- Top half of a palm-sized quadcopter's body; four arms pivot from it.
- Datum: body centre, z from the floor, nose toward -x.
- Arm hubs at (±15, ±15): 7.4 mm across, z 11.5 to 17.8, bore 3.4 mm around z 16.2, with a 3 x 1 mm O-ring above. Their beams are 4.8 mm wide, z 11.5 to 17.4. They swing 110° anticlockwise from the diagonal and must click open on a nose at radius 4.2, z 11.5 to 12.1.
- Lower shell: seam z 14.1; seats on the hub axes at z 11.8, with 1.4 x 5 mm screws from below. A groove 3.4 mm wide, floor z 10.6, runs from under each hub toward the body's centre, out to radius 5.3 from the hub's axis, with two 0.5 mm motor leads to keep in line.
- Circuit board: top z 13.7, held at (±5.7, ±10.5), two diagonal 1.1 mm holes.
- WiFi module top z 17.6; sensor foam at (10.1, 0), top z 17.7.
- Camera: 4.6 mm square, 2.6 deep, front x -12.7, centre z 14.1, with a 4.4 mm barrel forward.
- Charging socket on +y, 4.25 wide, up to z 17.1.
- Loads: 20 N on top; 10 N on an arm, 13.8 mm from its axis, at either stop.
- 100,000 a year.

One piece has to be roof, pivot and latch, so I mould it in ABS, which is stiff and takes paint. Posts and bearing faces stay unpainted.

- **Posts:** 3.2 mm, down to z 11.8. The roof over each hub is at 17.9, so the hub keeps 0.1 mm above it. At the stop about 25 N bends the post over 1.7 mm: 13 MPa. A 1.12 mm pilot takes the screw.
- **Latch:** a leaf 3 x 0.95 mm hangs behind each hub, notched with 35° ramps. 
- **Stops:** the skirt round each hub ends in a flat that meets the open arm's side.
- **Inside:** four pillars clamp the board and two carry 0.9 mm pins. Ribs bear on the WiFi module. The camera presses between six crush ribs, so its size may vary a little.

Walls are 0.9 mm, and everything draws along z.

CAD program (build123d, mm):

```python
"""Upper shell."""

import functools
import math
from build123d import *

PIVOT = 15  # from the middle to each fold axis, in x and in y
CORNERS = (0, 90, 180, 270)  # rear right, front right, front left, rear left
OPEN = 45  # heading of the open arm: on the body's diagonal
SWING = 110  # from open to folded
DRAFT = 1
FINE_DRAFT = 0.55
LEAD_IN = 0.3
CRUSH = 0.08  # what a crush rib gives way
WALL = 0.9
SEAM = 14.1
RIM_DRAFT = 2
HUB_END, SKIRT_END = (14.5, -10.3), (15.3, 10.5)  # each side of the rim runs between these: (outward, along)
RIM_SIDES = (((14.6, -4.6), (14, 0), (14.7, 6.2)),  # tail
             ((13.5, -4), (13.5, 4)),  # right
             ((14.2, -3.3), (14.2, 3.3)),  # nose
             ((13, 0),))  # left
HUB_GAP = 0.15  # round the arm's hub
SKIRT_FROM, SKIRT_SPAN = 235, 155
FLANGE_R = 5.5
LENS_HOLE_R = 2.2  # the shells close on the barrel
PORT_W = 4.6  # window for the charging plug
APEX = (0, 0, 23.1)
VALLEY = (7.6, 0, 21.1)
KNEE = (8, 8, 21.4)
SHOULDER = (10.6, 6.2, 20.6)
RIDGE_END = (11.7, 11.7, 19)
FLANK_FOOT = (11.1, 0, 16.8)
STAR_FACETS = ((APEX, VALLEY, KNEE), (KNEE, SHOULDER, RIDGE_END), (VALLEY, FLANK_FOOT, SHOULDER))
LEDGE_FACETS = ((FLANK_FOOT, (12.8, 0, 15.9), (14.4, 7.3, 16.4)),)
TAIL_EDGE, TAIL_STEP = (12.9, 18.7), (13.7, 15)  # (x, z) at the top and the foot of the tail's slope
TAIL_ROOT = (8.5, 19.1)
TAIL_W, TAIL_RECESS_W, TAIL_RECESS_Y = 16.6, 10.8, 0.8
CAMERA_HOOD_W, CAMERA_HOOD_X, CAMERA_HOOD_Z = 6.6, 13.7, 17.7
ARCH_R = 3.2
PORT_HOOD_W, PORT_HOOD_Z = 8, 18.2
PORT_NOTCH_W, PORT_NOTCH_Y = 2.6, 11.8
RING_R, RING_WALL, RING_Z, RING_TOP = 4.75, 0.7, 17.9, 19.4
CONE_R, CONE_Z, CONE_TIP_R, CONE_TOP, CONE_FACETS = 3.9, 18.75, 0.8, 20.7, 8
FLANGE_H, FLANGE_BLEND = 0.9, 0.4
LEAF_W, LEAF_T = 3, 0.95  # a leaf hangs behind each hub and catches the open arm
NOTCH_FLANK = 35  # the ramps of its notch, up which the tip of the hub's nose rides
FORK_W, FORK_L = 1.2, 0.7  # its forked end holds the motor's leads in line
POST_R, POST_END, POST_FILLET = 1.6, 11.8, 0.25  # the arm turns on it
PILOT_D, PILOT_TOP = 1.12, 19.6  # for a 1.4 thread-forming screw
PILLAR_X, PILLAR_Y, PILLAR_D = 5.7, 10.5, 1.8  # four pillars clamp the flight board
PIN_D = 0.9
PIN_L = 1.8
PINS = ((PILLAR_X, PILLAR_Y), (-PILLAR_X, -PILLAR_Y))
RIB_T, RIB_Y = 0.8, 3.6  # ribs that bear on the WiFi module
POCKET_Z, POCKET_PLAY, POCKET_RIB_R = 14.4, 0.1, 0.3  # the camera is pressed in between crush ribs
FOAM_SEAT_Z = 17.7
LUG_TOP = 11.4
LEAD_WAY_TO = 5.3
BEAM_W = 4.8
HUB_R = 3.7
NOSE_R, NOSE_TIP, NOSE_H, NOSE_FLANK = 4.2, 0.2, 0.6, 50  # clicks into the leaf, and bends it aside to come out: 15 mN m with the ring
SCREW_D = 1.4
LENS_X = 15.2
CAMERA_W, CAMERA_L = 4.6, 2.6
WIFI_L = 14
WIFI_Y = 0.5
WIFI_BOARD_T = 0.8
WIFI_CAN_T = 1.4
PAD_T = 2
PAD_SQUEEZE = 0.3
FOAM_L = 4
FOAM_W = 5
BOARD_T = 0.8
BOARD_Z = 12.9
BAROMETER_X = 10.1  # under the tail, away from the WiFi module
BOARD_TOP = BOARD_Z + BOARD_T
CAMERA_X = CAMERA_HOOD_X - WALL - 0.1
WIFI_Z = BOARD_TOP + PAD_T - PAD_SQUEEZE
WIFI_TOP = WIFI_Z + WIFI_CAN_T + WIFI_BOARD_T
LEAF_R = HUB_R + HUB_GAP
UP = (Align.CENTER, Align.CENTER, Align.MIN)
AT_CORNERS = [Rot(0, 0, corner) * Pos(PIVOT, PIVOT) for corner in CORNERS]


def lean(height, angle=DRAFT):
    """How far a drafted wall moves in over that height."""
    return height * math.tan(math.radians(angle))


def polar(radius, angle):
    return radius * math.cos(math.radians(angle)), radius * math.sin(math.radians(angle))


def turned(point, angle):
    return tuple(Vector(point).rotate(Axis.Z, angle))[:len(point)]


def facet(corners, wall=0):
    """The plane through three corners, facing up, and sunk by a wall's thickness."""
    a, b, c = map(Vector, corners)
    normal = (b - a).cross(c - a)
    return Plane(a, z_dir=normal if normal.Z > 0 else -normal).offset(-wall)


def rim(inset=0):
    """The outline of the seam between the shells."""
    points = [turned(p, corner) for corner, side in zip(CORNERS, RIM_SIDES) for p in (HUB_END, *side, SKIRT_END, (PIVOT, PIVOT))]
    with BuildSketch() as outline:
        Polygon(*points, align=None)
        if inset:
            offset(amount=-inset, kind=Kind.INTERSECTION)
    return outline.sketch


def rim_loft(*levels):
    """The seam's outline led through levels of (height, inset)."""
    with BuildPart() as solid:
        loft([rim(inset).moved(Pos(0, 0, z)) for z, inset in levels], ruled=True)
    return solid.part


def ring_sector(profile, start, span):
    """A profile of (radius, height) revolved from a heading through a span."""
    with BuildPart() as sector:
        with BuildSketch(Plane.XZ.rotated((0, 0, start))):
            Polygon(*profile, align=None)
        revolve(axis=Axis.Z, revolution_arc=span)
    return sector.part


def star(facets, wall):
    """Four rays, each cut from a block by the facets and their mirror images about the diagonal."""
    with BuildPart() as ray:
        with Locations((0, 0, BOARD_Z - 1)):
            Box(PIVOT + 1, PIVOT + 1, PIVOT, align=Align.MIN)
        for corners in facets:
            split(bisect_by=facet(corners, wall), keep=Keep.BOTTOM)
            split(bisect_by=facet([(y, x, z) for x, y, z in corners], wall), keep=Keep.BOTTOM)
    with BuildPart() as rays:
        with PolarLocations(0, len(CORNERS)):
            add(ray.part)
    return rays.part


@functools.cache
def canopy(wall):
    """The upper shell's body as a solid; with a wall, the room inside it, which runs on below the seam."""
    base = BOARD_Z if wall else SEAM
    slope = facet([(TAIL_EDGE[0], 0, TAIL_EDGE[1]), (TAIL_EDGE[0], 1, TAIL_EDGE[1]), (TAIL_STEP[0], 0, TAIL_STEP[1])], wall)
    deck = facet([(TAIL_EDGE[0], 0, TAIL_EDGE[1]), (TAIL_EDGE[0], 1, TAIL_EDGE[1]), (TAIL_ROOT[0], 0, TAIL_ROOT[1])], wall)
    with BuildPart() as tail:
        with BuildSketch(Plane.XY.offset(BOARD_Z - 1)):
            with Locations((TAIL_ROOT[0] - 2, 0)):
                Rectangle(PIVOT, TAIL_W, align=(Align.MIN, Align.CENTER))
        extrude(amount=PIVOT)
        split(bisect_by=slope, keep=Keep.BOTTOM)
        split(bisect_by=deck, keep=Keep.BOTTOM)
    with BuildPart() as recess:
        with BuildSketch(Plane.XY.offset(BOARD_Z - 1 if wall else TAIL_STEP[1])):
            with Locations((PIVOT, TAIL_RECESS_Y)):
                Rectangle(PIVOT, TAIL_RECESS_W + 2 * wall)
        extrude(amount=RING_TOP - BOARD_Z, taper=-DRAFT)
        add(tail.part, mode=Mode.SUBTRACT)
        split(bisect_by=slope, keep=Keep.TOP)
    with BuildPart() as body:
        add(star(STAR_FACETS, wall))
        add(star(LEDGE_FACETS, wall))
        add(tail.part)
        add(recess.part, mode=Mode.SUBTRACT)
        with BuildSketch(Plane.XY.offset(CAMERA_HOOD_Z - wall)):
            Rectangle(CAMERA_HOOD_X - wall, CAMERA_HOOD_W - 2 * wall, align=(Align.MAX, Align.CENTER))
        extrude(amount=BOARD_Z - 1 - CAMERA_HOOD_Z + wall, taper=-DRAFT)
        with BuildSketch(Plane.XY.offset(PORT_HOOD_Z - wall)):
            Rectangle(PORT_HOOD_W - 2 * wall, PIVOT, align=(Align.CENTER, Align.MIN))
        extrude(amount=BOARD_Z - 1 - PORT_HOOD_Z + wall, taper=-DRAFT)
        if not wall:
            with BuildSketch(Plane.YZ.offset(-PIVOT)):
                with Locations((0, SEAM)):
                    Circle(ARCH_R)
            extrude(amount=PIVOT - CAMERA_X)
        add(rim_loft(*((z, wall + lean(z - SEAM, RIM_DRAFT)) for z in (base, APEX[2] + 1))), mode=Mode.INTERSECT)
    return body.part


@functools.cache
def canopy_room():
    """The room in the upper shell, less the rings that roof the hubs."""
    with BuildPart() as room:
        add(canopy(WALL))
        with BuildSketch(Plane.XY.offset(RING_Z)):
            with Locations(*AT_CORNERS):
                Circle(RING_R + 0.15)
        extrude(amount=APEX[2] - RING_Z, taper=-DRAFT, mode=Mode.SUBTRACT)
    return room.part


@functools.cache
def arm_room(z, depth):
    """What the four hubs and beams sweep, from a height up or down by depth. Its flat sides are the arms' stops."""
    half, reach, folded = BEAM_W / 2 + 0.02, FLANGE_R + 2, OPEN + SWING
    first, last = Vector(polar(half, OPEN - 90)), Vector(polar(half, folded + 90))
    with BuildPart() as room:
        with BuildSketch(Plane.XY.offset(z)):
            Circle(HUB_R + HUB_GAP)
        extrude(amount=depth, taper=-FINE_DRAFT)
        with BuildSketch(Plane.XY.offset(z)):
            Polygon(first, first + polar(reach, OPEN), polar(reach, OPEN + SWING / 2), last + polar(reach, folded), last, align=None)
        extrude(amount=depth, taper=-FINE_DRAFT)
    return [place * room.part for place in AT_CORNERS]


def lens_hole():
    with BuildPart() as hole:
        with BuildSketch(Plane.YZ.offset(-LENS_X - 1)):
            with Locations((0, SEAM)):
                Circle(LENS_HOLE_R)
        extrude(amount=LENS_X + 2 - CAMERA_X)
    return hole.part


def port_window(z):
    """The window in the right side, from a height to beyond the seam, toward which it widens."""
    with BuildPart() as window:
        with BuildSketch(Plane.XY.offset(z)):
            with Locations((0, PORT_NOTCH_Y - 1)):
                Rectangle(PORT_W, PIVOT - PORT_NOTCH_Y + 1, align=(Align.CENTER, Align.MIN))
        extrude(amount=SEAM - z + math.copysign(0.5, SEAM - z), taper=-DRAFT)
    return window.part


def pilots():
    with BuildPart() as pilot:
        with BuildSketch(Plane.XZ):
            Polygon((0, POST_END), (SCREW_D / 2, POST_END), (PILOT_D / 2, POST_END + LEAD_IN), (PILOT_D / 2 - lean(PILOT_TOP - POST_END, FINE_DRAFT), PILOT_TOP), (0, PILOT_TOP), align=None)
        revolve(axis=Axis.Z)
    return [place * pilot.part for place in AT_CORNERS]


def turret():
    """Ring and faceted cone over a fold axis, with the skirt that stops the open arm."""
    flange_top = SEAM + FLANGE_H
    with BuildPart() as part:
        with BuildSketch(Plane.XZ) as ring:
            Polygon((0, RING_Z), (HUB_R, RING_Z), (HUB_R, SEAM), (FLANGE_R, SEAM), (FLANGE_R - 0.02, flange_top - 0.15), (FLANGE_R - 0.15, flange_top),
                    (RING_R + lean(RING_TOP - flange_top, FINE_DRAFT), flange_top), (RING_R, RING_TOP), (RING_R - RING_WALL, RING_TOP),
                    (RING_R - RING_WALL - 0.05, CONE_Z), (0, CONE_Z), align=None)
            fillet(ring.vertices().group_by(Axis.Y)[-1], 0.3)
            fillet(ring.vertices().sort_by_distance((RING_R, flange_top, 0))[0], FLANGE_BLEND)
        revolve(axis=Axis.Z)
        add(ring_sector([(POST_R, SEAM - 1), (FLANGE_R + 1, SEAM - 1), (FLANGE_R + 1, RING_Z), (POST_R, RING_Z)], SKIRT_FROM + SKIRT_SPAN, 360 - SKIRT_SPAN), mode=Mode.SUBTRACT)
        for z, radius in ((CONE_Z, CONE_R), (CONE_TOP, CONE_TIP_R)):
            with BuildSketch(Plane.XY.offset(z)):
                RegularPolygon(radius, CONE_FACETS)
        loft(ruled=True)
    return part.part


def nose(play=0, flank=NOSE_FLANK):
    """The wedge on the back of a hub that points along +x, seen from above; with play, the notch that takes it."""
    tip, root = NOSE_R + play, HUB_R - 0.3
    half = NOSE_TIP / 2 + play / 2
    wide = half + lean(tip - root, 90 - flank)
    with BuildSketch() as outline:
        Polygon((-tip, half), (-tip, -half), (-root, -wide), (-root, wide), align=None)
    return outline.sketch


def leaf():
    """The spring behind a hub whose arm is open along +x. The hub's nose rests in its notch, and the motor's leads in its fork."""
    with BuildPart() as part:
        with BuildSketch(Plane.XY.offset(RING_Z)):
            with Locations((-LEAF_R, 0)):
                Rectangle(LEAF_T, LEAF_W, align=(Align.MAX, Align.CENTER))
        extrude(amount=LUG_TOP - FORK_L - RING_Z, taper=FINE_DRAFT)
        with BuildSketch(Plane.YZ):
            mouth = FORK_W / 2 + 0.15
            Polygon((-FORK_W / 2, LUG_TOP), (-FORK_W / 2, LUG_TOP - FORK_L + 0.2), (-mouth, LUG_TOP - FORK_L), (mouth, LUG_TOP - FORK_L),
                    (FORK_W / 2, LUG_TOP - FORK_L + 0.2), (FORK_W / 2, LUG_TOP), align=None)
        extrude(amount=-LEAD_WAY_TO, mode=Mode.SUBTRACT)
        with BuildSketch(Plane.XY.offset(LUG_TOP)):
            add(nose(0.03, NOTCH_FLANK))
        extrude(amount=NOSE_H + 0.4, mode=Mode.SUBTRACT)
    return part.part


def camera_pocket():
    """Two cheeks and a roof round the camera's holder. Crush ribs centre it, and press it against the front wall; the flex leaves between the cheeks."""
    roof, back = SEAM + CAMERA_W / 2, CAMERA_L - CAMERA_X
    rib_y, rib_x = CAMERA_W / 2 - CRUSH + POCKET_RIB_R, back - CRUSH + POCKET_RIB_R
    with BuildPart() as pocket:
        with BuildSketch(Plane.XY.offset(POCKET_Z)):
            with Locations((-CAMERA_HOOD_X, 0)):
                Rectangle(CAMERA_HOOD_X + back + POCKET_PLAY + RIB_T, CAMERA_W + 2 * (POCKET_PLAY + RIB_T), align=(Align.MIN, Align.CENTER))
        extrude(amount=APEX[2] - POCKET_Z, taper=-FINE_DRAFT)
        with BuildSketch(Plane.XY.offset(POCKET_Z)):
            with Locations((-CAMERA_X, 0)):
                Rectangle(CAMERA_L + POCKET_PLAY, CAMERA_W + 2 * POCKET_PLAY, align=(Align.MIN, Align.CENTER))
        extrude(amount=roof - POCKET_Z, mode=Mode.SUBTRACT)
        with BuildSketch(Plane.XY.offset(POCKET_Z)):
            with Locations((back, 0)):
                Rectangle(2 * RIB_T, CAMERA_W - 1.6, align=(Align.MIN, Align.CENTER))
        extrude(amount=APEX[2] - POCKET_Z, taper=FINE_DRAFT, mode=Mode.SUBTRACT)
        ribs = [(x, side * y) for side in (1, -1) for x, y in ((0.5 - CAMERA_X, rib_y), (back - 0.6, rib_y), (rib_x, CAMERA_W / 2 - 0.4))]
        with Locations(*((x, y, POCKET_Z) for x, y in ribs)):
            Cone(POCKET_RIB_R - 0.2, POCKET_RIB_R, 2 * LEAD_IN, align=UP)
            with Locations((0, 0, 2 * LEAD_IN)):
                Cylinder(POCKET_RIB_R, roof - POCKET_Z, align=UP)
        add(lens_hole(), mode=Mode.SUBTRACT)
    return pocket.part


def upper_fittings():
    """Ribs over the WiFi module, the camera's pocket, the seat of the barometer's foam and pillars for the flight board, cut to the canopy."""
    with BuildPart() as fittings:
        with BuildSketch(Plane.XY.offset(WIFI_TOP)):
            with Locations((0, WIFI_Y)):
                with GridLocations(0, 2 * RIB_Y, 1, 2):
                    Rectangle(WIFI_L - 3, RIB_T)
                Rectangle(RIB_T, 2 * RIB_Y)
        extrude(amount=APEX[2] - WIFI_TOP, taper=-FINE_DRAFT)
        add(camera_pocket())
        with BuildSketch(Plane.XY.offset(FOAM_SEAT_Z)):
            with Locations((BAROMETER_X - FOAM_L / 2 + 0.6, 0)):
                Rectangle(FOAM_L + 1, FOAM_W - 1, align=(Align.MIN, Align.CENTER))
        extrude(amount=APEX[2] - FOAM_SEAT_Z, taper=-DRAFT)
        with BuildSketch(Plane.XY.offset(BOARD_TOP)):
            with GridLocations(2 * PILLAR_X, 2 * PILLAR_Y, 2, 2):
                Circle(PILLAR_D / 2 - 0.1)
        extrude(amount=APEX[2] - BOARD_TOP, taper=-FINE_DRAFT)
        add(canopy(WALL / 2), mode=Mode.INTERSECT)
        with BuildSketch(Plane.XY.offset(BOARD_TOP)):
            with Locations(*PINS):
                Circle(PIN_D / 2)
        extrude(amount=-PIN_L)
        chamfer(fittings.edges().group_by(Axis.Z)[0], 0.2)
    return fittings.part


@functools.cache
def make_upper_shell():
    with BuildPart() as post:
        with BuildSketch(Plane.XZ) as profile:
            tip, collar = POST_R - lean(RING_Z - POST_END, FINE_DRAFT), POST_R + 2 * POST_FILLET
            Polygon((0, POST_END), (tip - 0.15, POST_END), (tip, POST_END + LEAD_IN), (POST_R, RING_Z), (collar, RING_Z), (collar, CONE_Z), (0, CONE_Z), align=None)
            fillet(profile.vertices().sort_by_distance((POST_R, RING_Z, 0))[0], POST_FILLET)
        revolve(axis=Axis.Z)
    with BuildPart() as shell:
        add(canopy(0))
        with Locations(*AT_CORNERS):
            add(turret())
        add(canopy_room(), mode=Mode.SUBTRACT)
        add(arm_room(RING_Z, BOARD_Z - RING_Z), mode=Mode.SUBTRACT)
        add(lens_hole(), mode=Mode.SUBTRACT)
        add(port_window(PORT_HOOD_Z - WALL), mode=Mode.SUBTRACT)
        with BuildSketch(Plane.XY.offset(PORT_HOOD_Z - WALL)):  # notch for a finger nail on the plug
            with Locations((0, PORT_NOTCH_Y)):
                Rectangle(PORT_NOTCH_W, PIVOT - PORT_NOTCH_Y, align=(Align.CENTER, Align.MIN))
        extrude(amount=2 * WALL, taper=-3, mode=Mode.SUBTRACT)
        with Locations(*AT_CORNERS):
            add(post.part)
        add(pilots(), mode=Mode.SUBTRACT)
        add(upper_fittings())
        with Locations(*(place * Rot(0, 0, OPEN) for place in AT_CORNERS)):
            add(leaf())
    return shell.part


result = make_upper_shell()
```
